A quadcopter propeller and its gearwheel need a common shaft. Heights are from the shaft's lower end.

The wheel has a 2.9 mm bore from 0 to 5.3 mm and is pressed on for life. Two ball bearings of 3 mm bore sit at 5.8 to 7.8 mm and 25.8 to 27.8 mm; the shaft must slide through both from below. The propeller's plastic hub, bore 3.05 mm, starts at 28 mm and ends at 51.8 mm. A 1.4 mm screw crosses hub and shaft at 38.8 mm.

Users change propellers in the field, so the hub must find its height and angle by itself; we will mould its inside to suit your shaft. Loads are 24 mN·m, 1.4 N of lift and 5,000 rpm, with crashes now and then. It works outdoors without a seal. Make 200,000 a year.

The stresses are small: 24 mN·m in a 3 mm shaft gives about 5 MPa, and several times that at the cross hole. Straightness after a crash matters more, so it is C45 steel, nickel plated against rust.

A plain 2.99 mm cylinder, 42 mm long, slides through the bearings. It is cut from wire and knurled over the lowest 5 mm on a header. Grinding from end to end then brings the knurl's crests and the rest to the same 2.98 mm, and 5 µm of nickel all round makes that 2.99 mm. Ground to 2.99 mm, the shaft would come out of the plating at 3.00 mm and jam in the bearings. The crests bite in the wheel's 2.9 mm bore. Both ends have a 0.3 mm chamfer to lead them in.

At the top a flat 0.4 mm deep and 6.5 mm long gives the hub a face to turn against and a step to stand on. That lines up the cross hole before the screw goes in. The hole is 1.5 mm, square to the flat, and leaves about 0.7 mm of steel on each side.

The part in CadQuery (millimetres):

```python
"""Rotor shaft, sized over its nickel and standing on its lower end. The knurl on the lowest 5 mm is not drawn.
SHAFT_FROM and PIN_Z are heights from the lower bearing's upper face, 7.8 above the shaft's lower end."""

import cadquery as cq

SHAFT_FROM = -7.8
SHAFT_LENGTH = 42
SHAFT_D = 2.99
SHAFT_CHAMFER = 0.3
SHAFT_HOLE = 1.5
PIN_Z = 31
SHAFT_FLAT, FLAT_LENGTH = 1.1, 6.5  # the flat, from the axis, that clocks the propeller and sets its height


def slab(x, y, z):
    """A block between two values on each axis."""
    return cq.Workplane("XY").box(abs(x[1] - x[0]), abs(y[1] - y[0]), abs(z[1] - z[0])).translate(
        (sum(x) / 2, sum(y) / 2, sum(z) / 2)
    )


shaft = (
    cq.Workplane("XY")
    .circle(SHAFT_D / 2)
    .extrude(SHAFT_LENGTH)
    .edges("%CIRCLE")
    .chamfer(SHAFT_CHAMFER)
    .cut(slab((-SHAFT_D, SHAFT_D), (-SHAFT_FLAT, -SHAFT_D), (SHAFT_LENGTH - FLAT_LENGTH, SHAFT_LENGTH)))
)
pin_hole = (
    cq.Workplane("XZ", origin=(0, 0, PIN_Z - SHAFT_FROM))
    .circle(SHAFT_HOLE / 2)
    .extrude(SHAFT_D, both=True)
)

result = shaft.cut(pin_hole)
```
